- Carries dirt-laden air straight up inside a dock's bag chamber.
- Datum: the seat at the bottom of the lower socket, heights upward.
- Lower socket: bore 32.4 at its mouth, 32.1 at the seat, 10 deep; the seat has a 26 mm hole for the air.
- Upper elbow, in ABS: its bore begins at 117 with 32.36 and narrows to 32.0 by 130. Its side branch opens from 137.8 upward and must stay clear.
- Both neighbours are ABS, and the joints must be airtight.
- A hand fitting a bag may push sideways with 20 N at height 152.
- Hair, grit and dust pass through; inside and outside are both under suction.
- Quantity: 60,000 a year.

A straight, constant section needs no mould, so this is extruded ABS pipe sawn square at both ends. ABS also cements well to the two ABS sockets.

The pipe is 32 mm outside, which leaves up to 0.4 mm for glue in the lower socket. With a 2 mm wall the bore is 28 mm, wider than the 26 mm hole below it, so rising dirt meets no step. The 20 N push bends it with 2,840 N mm at the lower socket's mouth; over a section modulus of 1,330 mm³ that is about 2 MPa.

Its length is 127 mm. That gives 10 mm of overlap in the elbow, as much as in the lower socket, and ends 10.8 mm below the branch, so a rough saw cut cannot narrow the turn.

The part in CadQuery (millimetres):

```python
"""Riser, drawn at its height in the dock: the seat of the lower socket lies at z = 143."""

import cadquery as cq

CHAMBER_WALL = 3.5
CHAMBER_Z = 138
RISER_TOP = 270
PIPE_D = 32
PIPE_WALL = 2

CHAMBER_FLOOR = CHAMBER_Z + CHAMBER_WALL
RISER_FOOT = CHAMBER_FLOOR + 1.5

pipe = (
    cq.Workplane("XY", origin=(0, 0, RISER_FOOT))
    .circle(PIPE_D / 2)
    .circle(PIPE_D / 2 - PIPE_WALL)
    .extrude(RISER_TOP - RISER_FOOT)
)

result = pipe
```
